The forearm of an exoskeleton needs its outer tube. Zero is the upper edge, against a hub's shoulder; depths run toward the hand. Bearings: thumb 0, palm 90, little finger 180, back of the hand -90.

- Hub spigot: 118.86 across, 11 long, five M3 threads 5.5 down, at -140, -100, -60, 100 and 180; a stop's M3 screw at 140
- Two brackets cross the tube's wall, 34 wide at -3 and 37 wide at 68, down to 15
- An inner tube, 118.86 across, slides inside. Its three M4 screws, at -135, -45 and 45, travel from 54 to 72.5 down and must clamp anywhere.
- Wrist fittings, 46 wide, rise with it to 82 down at palm and back. At the little finger the wrist's gear sector swings in: keep 75 mm of width open below 75. At the shortest setting the sector's guard comes up to 103 down, between little finger and palm.
- A cable break-out at 122, 26 down: two M3 screws, 37 apart lengthwise
- A cable clip at 127, 83 down, and a 9 mm washer at -123, 104 down: one M3 screw each

The tube sees 16 N m of bending and 4.5 of twist. Overall length 105 to 115. Two a year.

Two tubes that slide need a true bore, so I turn this one from 6061-T6 tube: 124 outside, 119 inside, 110 long. That leaves 0.14 on the inner tube. A rolled sheet would not hold it.

The wall is 2.5 mm. It gives five turns of an M3 thread for the cable fittings, and the loads are light for a ring this wide, so I can afford the windows. They are milled after turning, straight in from seven sides, with corners of 4.5 mm at most.

Two cuts in the upper edge, 20 deep, let the brackets through. Three lengthwise slots, 4.5 wide and 24 long, take the clamping screws. The lower edge is cut back to 73 at the back and 81 at the palm for the wrist fittings, with more room beside the palm, and to 72 on the little finger's side for the gear sector. A few smaller windows and rows of dots are there too. Small holes are drilled in a jig.

The part in FreeCAD (millimetres):

```python
"""Outer sleeve. z = 0 is the elbow's axis, and z falls toward the hand; the upper edge, the brief's zero, is at z = -114."""

import math
import FreeCAD as App
import Part
from FreeCAD import Vector

Z = Vector(0, 0, 1)


def polar(radius, angle):
    return radius * math.cos(math.radians(angle)), radius * math.sin(math.radians(angle))


def radial(angles, *heights):
    """Places on the sleeve, as (angle, z)."""
    return [(a, z) for z in heights for a in angles]


CLEARANCE = {3: 3.4}
LEAD_IN = 0.4
SHELL_D = 144
FORE_LEVEL = -100  # the shell's rim, along the limb
FORE_DOG = 140
HUB_TOP = -12
HUB_LIP = 2
DOG_SCREW = -19.5
OUTER_D, OUTER_BORE, OUTER_END = 124, 119, -224
OUTER_TOP = FORE_LEVEL + HUB_TOP - HUB_LIP
OUTER_SCREW_LEVEL = FORE_LEVEL + DOG_SCREW
OUTER_SCREWS = radial((-60, -100, -140, 180, 100), OUTER_SCREW_LEVEL)
FORE_SPLITTER = radial((122,), -140 - 18.5, -140 + 18.5)
FORE_CLIP = radial((127,), -197)
SLIDES, SLIDE = (-135, -45, 45), (4.5, -177, 24)  # length slots: width, level, length
OUTER_STUD = radial((-123,), -218)
FRONT_CUT, MOTOR_CUT = (0, -47, 47, -134, OUTER_TOP + 10), (90, -46, -2, -134, OUTER_TOP + 10)
FRONT_WINDOW, SMALL_WINDOW, SHORT_SLOT = (0, -30, 30, -204, -182), (-90, -17, 5, -143, -126), (-90, -6.5, -1.5, -180, -165)
BACK_CUT, PALM_CUT, ULNAR_CUT = (-90, -28, 28, OUTER_END - 10, -187), (90, -25, 25, OUTER_END - 10, -195), (180, -46, 39, OUTER_END - 10, -186)
GUARD_CUT, CUT_R = (90, 15, 47, OUTER_END - 10, -216), 4.5  # room for the sector guard at the shortest setting
OUTER_DOTS = radial((-102, -90, -66, -48), -145) + radial((-117, -111, -80, -74), -163) + radial((-18, -11), -156)


def turn(section):
    """A solid of revolution from (radius, z) points."""
    points = [Vector(r, 0, z) for r, z in section]
    return Part.Face(Part.makePolygon(points + points[:1])).revolve(Vector(0, 0, 0), Z, 360)


def holes(spots, d):
    """Radial cylinders through the sleeve's near wall."""
    return [Part.makeCylinder(d / 2, 10, Vector(*polar(OUTER_D / 2 - 6, a), z), Vector(*polar(1, a), 0)) for a, z in spots]


def window(bearing, u0, u1, z0, z1):
    """A rounded rectangle, extruded from the axis through the near wall, straight out along the bearing."""
    r = min(CUT_R, (u1 - u0) / 2)
    arcs = []
    for u, z, start in ((u1 - r, z0 + r, -90), (u1 - r, z1 - r, 0), (u0 + r, z1 - r, 90), (u0 + r, z0 + r, 180)):
        arcs.append([Vector(0, u, z) + Vector(0, *polar(r, start + a)) for a in (0, 45, 90)])
    edges = []
    for arc, following in zip(arcs, arcs[1:] + arcs[:1]):
        edges.append(Part.Arc(*arc).toShape())
        if (following[0] - arc[2]).Length > 1e-6:
            edges.append(Part.LineSegment(arc[2], following[0]).toShape())
    cutter = Part.Face(Part.Wire(edges)).extrude(Vector(SHELL_D, 0, 0))
    return cutter.rotated(Vector(0, 0, 0), Z, bearing)


def slot(bearing, width, level, length):
    return bearing, -width / 2, width / 2, level - length / 2, level + length / 2


OUTER_SECTION = [
    (OUTER_BORE / 2 + LEAD_IN, OUTER_TOP), (OUTER_BORE / 2, OUTER_TOP - LEAD_IN),
    (OUTER_BORE / 2, OUTER_END + 0.5), (OUTER_BORE / 2 + 0.5, OUTER_END),
    (OUTER_D / 2 - 0.5, OUTER_END), (OUTER_D / 2, OUTER_END + 0.5),
    (OUTER_D / 2, OUTER_TOP - 0.3), (OUTER_D / 2 - 0.3, OUTER_TOP),
]
OUTER_CUTS = [FRONT_CUT, MOTOR_CUT, FRONT_WINDOW, SMALL_WINDOW, SHORT_SLOT, BACK_CUT, PALM_CUT, GUARD_CUT, ULNAR_CUT, *(slot(a, *SLIDE) for a in SLIDES)]
OUTER_TAPPED = FORE_SPLITTER + FORE_CLIP + OUTER_STUD
DOG_BOLT = radial((FORE_DOG,), FORE_LEVEL + DOG_SCREW)

sleeve = turn(OUTER_SECTION)
for cut in OUTER_CUTS:
    sleeve = sleeve.cut(window(*cut))
sleeve = sleeve.removeSplitter()
for hole in (holes(OUTER_DOTS, 2.5) + holes(OUTER_SCREWS, CLEARANCE[3])
             + holes(OUTER_TAPPED, 3) + holes(DOG_BOLT, CLEARANCE[3])):
    sleeve = sleeve.cut(hole)

result = sleeve.removeSplitter()
Part.show(result)
```
